As a circuit breaker's truck moves into its cell, a roller on each side works the cell's shutters. Each roller turns on an overhanging stud. The part wanted here anchors that stud in the truck's thin side wall.

- Side wall: 5 mm mild steel, with a 13.5 mm hole for the stud. The wall is painted after all welding.
- Stud: M12 thread, reaching 17 mm inward from the wall's outer face. Its shoulder, 38 mm across, seats on that outer face.
- The roller's load acts across the stud, 10 to 30 mm outside the wall, so it also tries to tilt the stud.
- The stud is screwed in from outside, without a loose nut to hold inside.
- Free room inside the wall: 35 mm all round the stud's axis and 30 mm deep.
- Two per truck, 300 a year.

A thread cut in the 5 mm wall would have fewer than three turns of M12 (5/1.75 = 2.9), too few for a stud that is loaded sideways. This boss adds a 12 mm length of thread behind the wall, one full diameter, and the stud's end comes flush with its inner face.

It is a plain ring, 45 mm across. That is wider than the stud's 38 mm shoulder, so the wall is clamped between two broad faces, and the tilting load spreads over a larger circle of sheet. The rim is left free for the weld. With a radius of 22.5 mm it keeps well inside the 35 mm of room.

S235 suits welding to the mild steel wall, and the boss is painted with it. Bar stock is drilled, tapped and parted off in one set-up on the lathe, which is quick enough for 300 a year.

The part in FreeCAD (millimetres):

```python
"""Roller boss."""

import FreeCAD as App
import Part
from FreeCAD import Vector


def tube(outside, bore, span):
    """A plain tube about z, from span[0] to span[1]."""
    base = Vector(0, 0, span[0])
    height = span[1] - span[0]
    return Part.makeCylinder(outside / 2, height, base).cut(Part.makeCylinder(bore / 2, height, base))


piece = tube(45, 12, (0, 12))

result = piece
Part.show(result)
```
